Each motor of a 285 g quadcopter stands on the end of a flat arm, with a landing leg beneath it. We need 2,000 legs a year, and dealers replace them with a screwdriver.

Take the motor's axis at the arm's underside as datum, with x pointing outward along the arm.

- The arm is 3 mm thick. It has a 6.5 mm hole on the axis, with a 2.4 mm slot reaching to x = −4.5. The motor's boss fills the hole's top 1 mm.
- Three M1.6 x 8 screws, heads 3.2 mm across, come from below on a 13 mm circle, one at +x. They pass leg and arm into the motor's threads, which are 2.6 mm deep.
- The ground lies 30 mm down.
- A hard landing puts 16 N up and 8 N sideways on one foot. The arm's root is 69 mm inward.
- The leg must not go on the wrong way round.

Three shared screws hold motor and leg, so the leg needs only a flange and a way to find its place. A 6.3 mm spigot, 1.8 mm high, centres it under the motor's boss, and a 2.2 mm key lets it go on one way only. The flange is 2.5 mm thick: with the 3 mm arm, that leaves 2.5 mm of screw in the motor's thread. Bores of 3.7 mm give the heads and the driver room.

The shaft tapers from 9.6 x 6.6 mm to a ball foot of 2.8 mm radius, set 8 mm inward. That shortens the landing force's lever on the arm from 69 to 61 mm. Stress peaks low in the taper: 8 N × 8 mm on 16 mm³ gives 4 MPa, and the upward force brings it to about 7. PA12 stands some 40.

It is powder-printed standing on its flange, which avoids a mould.

The model, in CadQuery:

```python
"""Leg."""

import cadquery as cq

LEG_H, PLATE_T = 30, 3
PAD_R, MOTOR_PCD = 2.4, 13
CLEAR_M16 = 1.8
LEAD_IN = 0.3
SPIGOT_D, KEY_W, KEY_REACH = 6.5, 2.4, 4.5  # the keyhole that centres a motor and its leg, and clocks the leg
FLANGE_T, FOOT_R, FOOT_IN = 2.5, 2.8, 8
LEG_ROWS = [(1.5, 0, 9.6, 6.6), (9, -0.8, 9.2, 6.3), (16, -2.7, 7.6, 5.6), (22, -5.2, 5.7, 4.7), (26.5, -7.6, 4.4, 4)]
BOSS_H = 1


def key(height, play=0):
    """The key of a leg: from the motor's axis along the arm."""
    reach = KEY_REACH - KEY_W / 2
    return (
        cq.Workplane("XY")
        .center(-reach / 2, 0)
        .slot2D(reach + KEY_W - play, KEY_W - play)
        .extrude(height)
    )


sections = [
    cq.Sketch().rect(length, width).vertices().fillet(0.42 * width).moved(cq.Location((offset, 0, -depth)))
    for depth, offset, length, width in LEG_ROWS
]
leg = cq.Workplane("XY").placeSketch(*sections).loft()
foot = cq.Workplane("XY").sphere(FOOT_R).translate((-FOOT_IN, 0, FOOT_R - LEG_H))

flange = (
    cq.Workplane("XY")
    .polygon(3, 2 * (MOTOR_PCD / 2 + 2 * PAD_R - 0.2))
    .extrude(-FLANGE_T)
    .edges("|Z")
    .fillet(PAD_R - 0.1)
    .faces("<Z")
    .edges()
    .fillet(0.4)
)

# spigot and key: the leg goes on one way only, foot inward
spigot_h = PLATE_T - BOSS_H - 0.2
spigot = (
    cq.Workplane("XY")
    .circle(SPIGOT_D / 2 - 0.1)
    .extrude(spigot_h)
    .union(key(spigot_h, 0.2))
    .faces(">Z")
    .edges()
    .chamfer(LEAD_IN)
)

screws = (
    cq.Workplane("XY")
    .polarArray(MOTOR_PCD / 2, 0, 360, 3)
    .circle(CLEAR_M16 / 2 + 0.05)
    .extrude(-FLANGE_T)
)
# room for the heads and the driver
heads = (
    cq.Workplane("XY")
    .workplane(offset=-FLANGE_T)
    .polarArray(MOTOR_PCD / 2, 0, 360, 3)
    .circle(1.85)
    .extrude(-8)
)

result = leg.union(foot).union(flange).union(spigot).cut(screws).cut(heads)
```
